In the wrist of an industrial arm, a flat gear ring, 70 mm across and 6 mm thick, lies on the swinging head. This part centres the ring and carries the outer ring of the head's bearing, 45 × 55 × 6 mm. Distances run outward from the ring's seat. The head has a 74 mm recess up to 5 mm, and six M3 threads on a 64 mm circle, at 60°, 90° and 120° and opposite. A flexing gear cup, 52 mm wide, turns inside up to 13 mm. The bearing lies from 14 to 20 mm. A seal needs a 75 mm hardened track from 5 to 10 mm, and the wrist leaves 76.5 mm of width up to 14 mm, then 65 mm up to 20.5. Peak twist is 57 N m, bearing load at rest about 200 N across the axis and 120 N along it. 2,000 a year.

Walls are thin here, and gear ring and bearing are both steel. Steel C45 expands with them, so the fits hold when warm. The part is round, so it is turned, then drilled and blackened.

A skirt 74 mm outside centres in the head and fits over the 70 mm gear ring, with 2 mm of wall. A 4 mm web, from 6 to 10 mm, clamps the ring. The skirt's outside also takes a bought wear sleeve, 0.5 mm thick, which gives the seal its 75 mm track.

A neck 58 mm across runs on to 20 mm and holds the bearing against a 1 mm shoulder, in a wall of 1.5 mm. Inside, a 53 mm bore clears the flexing cup.

Six 3.4 mm holes match the head's threads. At 3.4 kN a screw and friction of 0.15 they hold 6 × 3,400 × 0.15 × 0.032 = 98 N m, 1.7 times the peak.

CAD program (build123d, mm):

```python
"""Axis 5 gear housing."""

import math
from collections import namedtuple
from build123d import *

STOCK = 1.5  # on cast faces that are machined
LEAD = 0.5
SLIDE = 0.03
DRILL_POINT = 140
PITCH = {2: 0.4, 2.5: 0.45, 3: 0.5, 4: 0.7, 5: 0.8, 6: 1, 8: 1.25, 10: 1.5, 16: 1.5, 30: 1.5}
CLEARANCE = {2: 2.4, 2.5: 2.9, 3: 3.4, 4: 4.5, 5: 5.5, 6: 6.6, 8: 9, 10: 11}
Reducer = namedtuple("Reducer", "size ratio rated peak od ft pcd n m nose outz outd opcd on om pilot depth shaft hollow grams")
REDUCER = {1: Reducer(40, 80, 268, 675, 175, 14, 158, 12, 6, 140, 30, 118, 72, 8, 10, 140, 26, 48, 46, (3580, 1070, 950)),
           2: Reducer(40, 120, 382, 802, 160, 16, 144, 10, 8, 127, 46, 109, 68, 8, 10, 110, 8, 19, 30, (2600, 1300, 1100)),
           3: Reducer(32, 80, 153, 395, 138, 12, 125, 12, 6, 113, 37, 96, 55, 8, 8, 90, 22, 14, 26, (1700, 880, 620)),
           4: Reducer(20, 80, 44, 96, 95, 8, 84, 12, 3, 74, 19, 62, 40, 8, 4, 74, 16, 28, 25, (580, 220, 100)),
           5: Reducer(20, 100, 28, 57, 70, 6, 64, 12, 3, 58, 14, 32, 27, 12, 3, 70, 0, 8, 22, (70, 30, 55)),
           6: Reducer(17, 80, 29, 56, 79, 12, 72, 8, 3, 64, 17, 55, 47, 8, 3, 62, 14, 10, 12, (390, 155, 75))}
GEAR_HOUSING_D = 74
GEAR_FLANGE_Z = 10
GEAR_BEARING = (45, 55, 6)


def spot(axis, u, v, w):
    """The point (u, v) of a sketch across that axis, w along it."""
    return Vector(*{"x": (w, u, v), "y": (u, w, v), "z": (u, v, w)}[axis])


def outline(circles, grow=0.0, axis="y", w=0.0):
    """A closed line of arcs and tangents, anticlockwise round circles (u, v, r); r < 0 is a hollow. grow offsets it."""
    normals = []
    for (u0, v0, r0), (u1, v1, r1) in zip(circles, circles[1:] + circles[:1]):
        a = math.atan2(v1 - v0, u1 - u0) - math.acos((r0 - r1) / math.hypot(u1 - u0, v1 - v0))
        normals.append(Vector(math.cos(a), math.sin(a)))
    arcs = []
    for (u, v, r), before, after in zip(circles, normals[-1:] + normals[:-1], normals):
        radius = max(r + grow, 1) if r > 0 else min(r + grow, -1)
        centre = Vector(u, v) + (before + after) * ((r + grow - radius) / (1 + before.dot(after)) if radius != r + grow else 0)
        start = math.atan2(before.Y, before.X)
        sweep = math.copysign((math.copysign(1, r) * (math.atan2(after.Y, after.X) - start)) % math.tau, r)
        arcs.append([spot(axis, centre.X + radius * math.cos(start + k * sweep), centre.Y + radius * math.sin(start + k * sweep), w) for k in (0, 0.5, 1)])
    return Wire([edge for arc, following in zip(arcs, arcs[1:] + arcs[:1]) for edge in (Edge.make_three_point_arc(*arc), Edge.make_line(arc[2], following[0]))])


def slab(circles, *runs, grow=0.0, axis="y"):
    """An outline lofted along an axis. A run is a list of (position, offset): two give a straight wall, more a crown; runs meet in a crease."""
    rings = [[outline(circles, offset + grow, axis, w) for w, offset in run] for run in runs]
    walls = [face for ring in rings for face in Shell.make_loft(ring, ruled=len(ring) == 2).faces()]
    return Solid(Shell([Face(rings[0][0]), *walls, Face(rings[-1][-1])]))


def rod(axis, u, v, w0, w1, r, r1=None):
    """A cylinder, or a cone to radius r1, from w0 to w1 along an axis."""
    plane = Plane(spot(axis, u, v, w0), z_dir=spot(axis, 0, 0, w1 - w0))
    return Solid.make_cylinder(r, abs(w1 - w0), plane) if r1 is None else Solid.make_cone(r, r1, abs(w1 - w0), plane)


def polar(r, angle, at=(0, 0)):
    return at[0] + r * math.cos(math.radians(angle)), at[1] + r * math.sin(math.radians(angle))


def ring_of(pcd, n, start=0.0):
    return [polar(pcd / 2, start + k * 360 / n) for k in range(n)]


def axis_of(way):
    """"-Y" gives ("y", -1)."""
    return way[1].lower(), 1 if way[0] == "+" else -1


def facing(way, u, v, w):
    """A place at (u, v, w) whose z looks that way."""
    axis, sign = axis_of(way)
    return Location(Plane(spot(axis, u, v, w), x_dir=spot(axis, 1, 0, 0), z_dir=spot(axis, 0, 0, sign)))


def eased(profile, *corners, size=LEAD):
    """A half section (r, z) with those corners chamfered."""
    points = []
    for k, p in enumerate(profile):
        ends = (profile[k - 1], profile[(k + 1) % len(profile)]) if k in corners else ()
        points += [tuple(a + (b - a) * size / math.dist(p, q) for a, b in zip(p, q)) for q in ends] or [p]
    return points


def turned(profile, *blends):
    """The body that a half section (r, z) sweeps round z; a blend is a corner and its radius."""
    with BuildPart() as body:
        with BuildSketch(Plane.XZ) as section:
            Polygon(*profile, align=None)
            for corner, radius in blends:
                fillet(section.vertices().sort_by_distance(corner)[0], radius)
        revolve(axis=Axis.Z)
    return body.part


Cut = namedtuple("Cut", "kind way at d top floor more", defaults=(None,))


def drilled(way, points, d, top, floor):
    return Cut("drill", way, points, d, top, floor)


def pilot_of(cut):
    """Diameter and full depth of the drill that goes before a tap or reamer."""
    depth = abs(cut.top - cut.floor)
    return {"tap": (round(cut.d - PITCH.get(cut.d, 1), 2), depth + 1.6 * PITCH.get(cut.d, 1)), "ream": (cut.d - 0.2, depth + 1)}.get(cut.kind, (cut.d, depth))


def cutters(cut):
    """The solids that a feature takes away."""
    axis, sign = axis_of(cut.way)
    depth, r, over = abs(cut.top - cut.floor), cut.d / 2, STOCK + 1.5
    if cut.kind == "flat":
        (u0, v0), (u1, v1) = cut.at
        return [slab([(u0 + r, v0 + r, r), (u1 - r, v0 + r, r), (u1 - r, v1 - r, r), (u0 + r, v1 - r, r)], [(cut.floor, 0), (cut.top, 0)], axis=axis)]
    if cut.kind == "notch":
        (u0, v0), (u1, v1) = cut.at
        turn, length = math.degrees(math.atan2(v1 - v0, u1 - u0)), math.dist(*cut.at)
        rims = [Wire([edge for (u, v), out in (((u0, v0), turn + 180), ((u1, v1), turn)) for edge in (
            Edge.make_three_point_arc(*[spot(axis, *polar(size, out + k, (u, v)), w) for k in (-90, 0, 90)]),
            Edge.make_line(spot(axis, *polar(size, out + 90, (u, v)), w), spot(axis, *polar(-length, out, polar(size, out + 90, (u, v))), w)))]) for size, w in ((0.05, cut.floor + sign * 0.05), (r, cut.top))]
        return [Solid.make_loft(rims, True)]
    if cut.kind in ("under", "back"):  # a side mill faces the far side of a flange, from its rim or through its bore
        return posts(axis, cut.at, cut.top, cut.floor, r)
    if cut.kind == "cone":
        slope = math.tan(math.radians(30))
        section = [(r + slope, -depth - 1), (r + slope, 0.5), (r - slope * (depth + 0.5), 0.5)]
    elif cut.kind == "journal":  # a pilot in a groove
        section = [(r, -depth), (cut.more / 2, -depth), (cut.more / 2, LEAD), (r - 2 * LEAD, LEAD), (r, -LEAD)]
    elif cut.kind in ("seat", "ring", "lead"):
        inner = cut.more / 2 if cut.kind == "ring" else 0
        section = [(inner, -depth), (r, -depth), (r, -LEAD), (r + LEAD, 0), (r + LEAD, 0.01), (inner, 0.01)]
    elif cut.kind == "spigot":
        section = [(r, -depth), (cut.more / 2, -depth), (cut.more / 2, over), (0, over), (0, 0), (r - LEAD, 0), (r, -LEAD)]
    elif cut.kind == "round":  # a face that leaves a round step standing
        section = [(r, -depth), (cut.more / 2, -depth), (cut.more / 2, 0), (r, 0)]
    elif cut.kind in ("bore", "spot"):
        section = [(0, -depth), (r, -depth), (r, 0), (0, 0)]
    else:
        d, deep = pilot_of(cut)
        section = [(0, -deep - d / 2 / math.tan(math.radians(DRILL_POINT / 2))), (d / 2, -deep), *([(d / 2, -depth), (r, -depth)] if deep > depth else []), (r, 0), (0, 0)]
    tool = turned(section)
    return [facing(cut.way, u, v, cut.top) * tool for u, v in cut.at]


def machine(cuts):
    """Takes the features out of the part that is being built: faces and bores first, then seats, then holes."""
    for kinds in (("flat", "round", "spot", "under", "back"), ("bore",), ("seat", "spigot"), ("journal", "ring"), ("lead", "cone", "notch"), ("drill", "tap", "ream")):
        if tools := [tool for cut in cuts if cut.kind in kinds for tool in cutters(cut)]:
            add(tools, mode=Mode.SUBTRACT, clean=False)


def flange_holes(n):
    r = REDUCER[n]
    holes = ring_of(r.pcd, r.n, 0 if n == 5 else 180 / r.n)
    return [p for p in holes if abs(p[1]) > 0.4 * r.pcd] if n == 5 else holes  # in the head only these have metal under them


def posts(axis, points, w0, w1, r):
    return [rod(axis, u, v, w0, w1, r) for u, v in points]


def cup_bore(n):
    """The width that a reducer's flexing cup takes up; the bore round it is made wider."""
    return round(REDUCER[n].size * 2.54) + 1


def gear_housing_section():
    """Centres the circular spline of axis 5 in the head, and carries the head's near bearing."""
    r, (_, outer, width) = REDUCER[5], GEAR_BEARING
    od, spline, seat_r, cup = (GEAR_HOUSING_D - SLIDE) / 2, (r.od + SLIDE) / 2, (outer + SLIDE) / 2, cup_bore(5) / 2 + 0.5
    return eased([(spline, 0.3), (od, 0.3), (od, GEAR_FLANGE_Z), (r.nose / 2, GEAR_FLANGE_Z), (r.nose / 2, r.outz + width), (seat_r, r.outz + width), (seat_r, r.outz), (cup, r.outz), (cup, r.ft), (spline, r.ft)], 0, 1, 5, size=0.3)


def gear_housing_cuts():
    return [drilled("+Z", flange_holes(5), CLEARANCE[REDUCER[5].m], GEAR_FLANGE_Z, REDUCER[5].ft - 0.5)]


with BuildPart() as housing:
    add(turned(gear_housing_section()))
    machine(gear_housing_cuts())

result = housing.part
```
